A drone's rotor arm is a round tube of 30 mm outside diameter, held at its root between two flat plates. Two of these parts hold each arm, centred 74 mm apart along it.

Taking the tube's axis as datum, the plates' inner faces lie 18 mm above and below. Both plates have 3.4 mm holes 19 mm to each side of the axis, for M3 screws. Over the inner part, the upper plate also has a 7 mm hole straight above the axis; through it an M3 screw must reach the tube's wall and fix its position.

Full thrust is 135 N, acting 507 mm beyond the outer part. That part therefore takes 1,060 N upward and the inner one 925 N downward.

The tube slides in along its axis after the part is fixed, and a broken arm must come out again with both plates in place. Wires fill the tube, so nothing may cross it. We need 800 a year.

The arm must slide in, grip without play and come out again, so this is a one-piece clamp with a slit on one side. It is a 46 x 36 x 10 mm block of 6061, bored 30.1 mm. Milling makes the bore and both plate faces in one piece, and their relation sets the arm's height.

The 2.5 mm slit opens to one side. There a long M3 screw from above passes through the upper jaw and threads into the lower one, so it draws the slit shut and holds the upper plate as well. Loosening it frees the tube, once the locating screw is out of the inner part. The closed side has a 9 mm deep thread from each plate.

A threaded hole over the tube takes the short locating screw, an M3 x 5, which enters one wall only. That wall is 1.2 mm thick, so the tip stands 18 - 5 = 13 mm from the axis, 0.8 mm inside the tube. A rubber bush of 23 mm bore in the tube's inner end must hold the wires off it.

Over 10 mm of length the tube presses with 1,060 / (30 × 10) = 3.5 MPa. The metal above the bore is only 2.95 mm thick, but the plate backs it.

CAD program (FreeCAD, mm):

```python
"""Root clamp. Screwed to both plates. The arm slides in, and the long screw from above draws the slit shut.
The tube's axis is the z axis, which points outward along the arm; +y is up."""

import FreeCAD as App
import Part
from FreeCAD import Vector

ARM_D = 30
SEAT_PLAY = 0.1
PITCH = {2.5: 0.45, 3: 0.5, 4: 0.7, 5: 0.8}  # ISO metric coarse
CLEAR = {3: 3.4, 4: 4.5, 5: 5.5}  # ISO 273 medium
LEAD_IN = 0.5
CLAMP_H = 18
CLAMP_W = 46
CLAMP_T = 10
CLAMP_BOLT = 19
FRAME_TAP = 9
WIDE_SLIT = 2.5
Y = Vector(0, 1, 0)


def cut_bores(part, bores):
    tools = []
    for d, at, along, depth, kind in bores:  # kind: drill, tap, tap through
        tools.append(Part.makeCylinder(d / 2, depth, at, along))
        if kind == "tap":
            tools.append(Part.makeCylinder((d - PITCH[d]) / 2, depth + 3 * PITCH[d], at, along))
    for tool in tools:
        part = part.cut(tool)
    return part


def cut_seat(part, d, depth):
    """A tube's seat with its lead-in."""
    part = part.cut(Part.makeCylinder(d / 2, depth))
    return part.cut(Part.makeCone(d / 2, d / 2 + LEAD_IN, LEAD_IN, Vector(0, 0, depth - LEAD_IN)))


def block(x0, x1, y0, y1, z0, z1):
    return Part.makeBox(x1 - x0, y1 - y0, z1 - z0, Vector(x0, y0, z0))


CLAMP_JAW = CLAMP_H - WIDE_SLIT / 2
CLAMP_BORES = [
    *[(3, Vector(-CLAMP_BOLT, way * CLAMP_H, CLAMP_T / 2), Y * -way, FRAME_TAP, "tap") for way in (1, -1)],
    (3, Vector(0, CLAMP_H, CLAMP_T / 2), Y * -1, CLAMP_H - ARM_D / 2 + 0.5, "tap through"),
    (CLEAR[3], Vector(CLAMP_BOLT, CLAMP_H, CLAMP_T / 2), Y * -1, CLAMP_JAW, "drill"),
    (3, Vector(CLAMP_BOLT, -CLAMP_H, CLAMP_T / 2), Y, CLAMP_JAW, "tap through"),
]

clamp = block(-CLAMP_W / 2, CLAMP_W / 2, -CLAMP_H, CLAMP_H, 0, CLAMP_T)
clamp = clamp.makeFillet(1, [e for e in clamp.Edges if e.BoundBox.ZLength > CLAMP_T / 2])
clamp = cut_seat(clamp, ARM_D + SEAT_PLAY, CLAMP_T)
clamp = clamp.cut(block(0, CLAMP_W, -WIDE_SLIT / 2, WIDE_SLIT / 2, 0, CLAMP_T))
clamp = cut_bores(clamp, CLAMP_BORES)

result = clamp
Part.show(result)
```
